In a welding robot's wrist, a fork holds a swinging yoke. One side of the yoke turns on a reducer. The other needs a fixed journal, through which a drive shaft also passes. Design that journal.

- Datum: the fork cheek's outer face, on the swing axis; depths run inward.
- Cheek: 12 mm thick, bore 44 mm, four M4 threads on a 55 mm circle.
- The yoke's bearing, 30 × 42 × 7 mm, lies 14 to 21 mm deep. Its outer ring floats, so the journal must locate the inner one.
- The 10 mm shaft turns in two bearings, 10 × 19 × 5 mm: one 16 to 21 mm deep, the other from 1 to 6 mm outside the datum. Leave 0.2 mm of end play.
- A belt pulley starts 13 mm outside the datum.
- Load: 300 N radial. Swing: 260°.
- 40 a year.

Three bearings share one axis here, so a single turned piece in C45 carries them all. Its diameters step down toward the inner end. That lets the spigot, the journal and the inner bearing seat be cut in one clamping, true to each other.

- A 64 mm flange, 6 mm thick, takes the four M4 screws. With 4 mm heads it stands 10 mm out, 3 mm short of the pulley.
- The spigot fills the 12 mm deep bore with 0.04 mm of play.
- The journal is 30.008 mm, a light press in the inner ring. Behind it a 33 mm shoulder stops that ring and stays clear of the outer one.
- Both ends have 19 mm seats for the shaft's bearings, joined by a 17 mm bore that clears the shaft. The outer seat's floor lies 0.8 mm outside the datum, which leaves the 0.2 mm of end play.

CAD program (FreeCAD, mm):

```python
"""Trunnion. The cheek's outer face is z = 0 and z runs outward, so the brief's depths are negative here."""

import math
import FreeCAD as App
import Part
from FreeCAD import Vector


def ring(count, d, start=0, at=(0, 0)):
    turns = [math.radians(start + 360 * k / count) for k in range(count)]
    return [(at[0] + d / 2 * math.cos(t), at[1] + d / 2 * math.sin(t)) for t in turns]


CLEAR = {3: 3.4, 4: 4.5, 5: 5.5, 6: 6.6, 8: 9, 10: 11, 12: 13.5, 16: 17.5, 20: 22}  # ISO 273
PLAY = 0.04
TIGHT = 0.008
CHEEK = 66
YOKE_SLOT = (-29, 45)
TRUNNION_SCREWS = ring(4, 55, 45)


def holes(d, a, b, at=((0, 0),)):
    return [Part.makeCylinder(d / 2, b - a, Vector(x, y, a)) for x, y in at]


def turned(profile):
    """Revolves (radius, level) points."""
    points = [Vector(r, 0, level) for r, level in profile]
    face = Part.Face(Part.makePolygon(points + points[:1]))
    return face.revolve(Vector(0, 0, 0), Vector(0, 0, 1), 360)


def seat(d, mouth, floor, lead=0.6):
    """A bore with a lead-in chamfer at its mouth."""
    return turned([(0, mouth), (d / 2 + lead, mouth), (d / 2, mouth + math.copysign(lead, floor - mouth)), (d / 2, floor), (0, floor)])


pilot, nose, end = (44 - PLAY) / 2, (30 + TIGHT) / 2, YOKE_SLOT[1] - CHEEK
part = turned([(8.5, 6), (32, 6), (32, 0), (pilot, 0), (pilot, -11), (pilot - 1, -12), (16.5, -12), (16.5, end + 7), (nose, end + 7), (nose, end + 0.5), (nose - 0.5, end), (8.5, end)])
part = part.cut(seat(19, 6, 0.8, lead=0.4))
part = part.cut(seat(19, end, end + 5, lead=0.4))
part = part.cut(holes(CLEAR[4], 0, 6, at=TRUNNION_SCREWS))

result = part
Part.show(result)
```
